Please design the steel stop that limits a robot's shoulder. Distances are along the shoulder axis from the arm's centre plane.

The stop hangs from the inner side of a 5 mm thick flange at 73 mm. It passes through the fixed cheek, which spans 64 to 73 mm and will be slotted to suit, and reaches into a track in the turning arm. The track's mouth is at 62.5 mm and its floor at 42 mm. It is 14 mm wide on a mean radius of 56 mm. Cushions at both ends of the track have hollows for a round nose 12 mm across.

The drive can push the stop with 395 N m, or 7 kN at that radius, from either side. Coolant gets in. After a crash the stop is replaced. We need 2,000 a year.

Both ends must be 12 mm rounds, and the load comes along the track. Round-edged flat bar, 32 × 12 mm, already has that section, so the dog is a sawn length of C45 with two tapped holes, zinc plated against coolant.

It is 30 mm long: it ends at 43 mm, 1 mm off the track's floor, and engages 19.5 mm. The wide side lies along the track, where the bending is. From the cheek to the middle of the engaged length is 11.25 mm, so 7 kN gives about 79 N m, and on the 1,380 mm³ of section modulus that the threaded holes leave there, that is 57 MPa.

A straight bar in a curved track can't be much longer. At 32 mm, set 0.4 mm inward, it keeps about 0.5 mm to the track's outer wall.

Two M5 threads, 20 mm apart and 9 mm deep, pull its end flat against the flange so that it can't tip.

The part in FreeCAD (millimetres):

```python
"""Shoulder dog. z = 0 is its end on the flange, 73 mm from the arm's centre plane; it reaches toward that plane along -z, and y lies along the track."""

import math
import FreeCAD as App
import Part
from FreeCAD import Vector


def polar(r, angle):
    return r * math.cos(math.radians(angle)), r * math.sin(math.radians(angle))


def ring(d, n):
    """A bolt circle, which straddles the first axis."""
    return [polar(d / 2, 180 / n + 360 * k / n) for k in range(n)]


PITCH = {3: 0.5, 4: 0.7, 5: 0.8, 6: 1.0, 8: 1.25, 10: 1.5}


def tapped(point, d, depth):
    """A tapped hole from z = 0 down, ending in a 140 degree drill point."""
    x, y = point
    core = round(d - PITCH[d], 1)
    core_depth = depth + 2 * PITCH[d]
    tip = core / 2 * math.tan(math.radians(20))
    thread = Part.makeCylinder(d / 2, depth, Vector(x, y, -depth))
    drill = Part.makeCylinder(core / 2, core_depth - depth, Vector(x, y, -core_depth))
    drill_point = Part.makeCone(0, core / 2, tip, Vector(x, y, -core_depth - tip))
    return thread.fuse([drill, drill_point])


# A dog whose round ends lie `run` apart
d = 12
run = 20
length = 30

r = d / 2
y = run / 2
z = -length
profile = Part.Wire([
    Part.LineSegment(Vector(r, -y, z), Vector(r, y, z)).toShape(),
    Part.Arc(Vector(r, y, z), Vector(0, y + r, z), Vector(-r, y, z)).toShape(),
    Part.LineSegment(Vector(-r, y, z), Vector(-r, -y, z)).toShape(),
    Part.Arc(Vector(-r, -y, z), Vector(0, -y - r, z), Vector(r, -y, z)).toShape(),
])
dog = Part.Face(profile).extrude(Vector(0, 0, length))

for point in ring(run, 2):
    dog = dog.cut(tapped(point, 5, 9))

result = dog
Part.show(result)
```
